- Gripping surface of a robot fingertip. Two such surfaces hold a 0.3 kg can between them by friction, with about 1.8 N on each.
- Seat: a flat on the fingertip, 35 mm long and 13 mm wide. Datum: the seat's end nearest the finger joint.
- The can's weight pulls along the finger, parallel to the 35 mm side.
- A stalled finger presses with up to 27 N when it is fully closed.
- Dry, indoor use on smooth cans and balls; six a year.

Holding 2.9 N with 1.8 N on each of two pads takes a friction of about 0.8, which calls for rubber. At six a year a mould makes no sense, so the side view is cut by water jet from EPDM sheet, and the sheet's 12 mm thickness becomes the pad's width. One cut then makes the ribs as well. A laser would char the cut faces, and these are the ones that grip and are glued.

The pad is 34 mm long, so it stays 1 mm short of the seat's length, and 0.5 mm inside each edge. The body is 3.2 mm thick, with ends that slope down to 1.5 mm so that an object does not catch and peel them.

Eight half-round ribs of 1.2 mm radius stand 3.4 mm apart. They run across the finger, square to the direction in which the weight pulls. The flat back is glued.

The part in OpenSCAD (millimetres):

```openscad
// Fingertip pad.

$fn = 96;

PAD_L = 34.0;
PAD_T = 3.2;
PAD_RIBS = 8;
PAD_PITCH = 3.4;
PAD_RIB_H = 1.2;
TIP_PAD_W = 12.0;

width = TIP_PAD_W;

first = (PAD_L - PAD_PITCH * (PAD_RIBS - 1)) / 2 + 1;

module outline() {
    polygon([
        [0, 0],
        [PAD_L, 0],
        [PAD_L, 1.5],
        [PAD_L - 2.5, PAD_T],
        [4.5, PAD_T],
        [0, 1.5]
    ]);
}

linear_extrude(height = width, center = true)
    union() {
        outline();
        for (k = [0 : PAD_RIBS - 1])
            translate([first + k * PAD_PITCH, PAD_T])
                circle(r = PAD_RIB_H);
    }
```
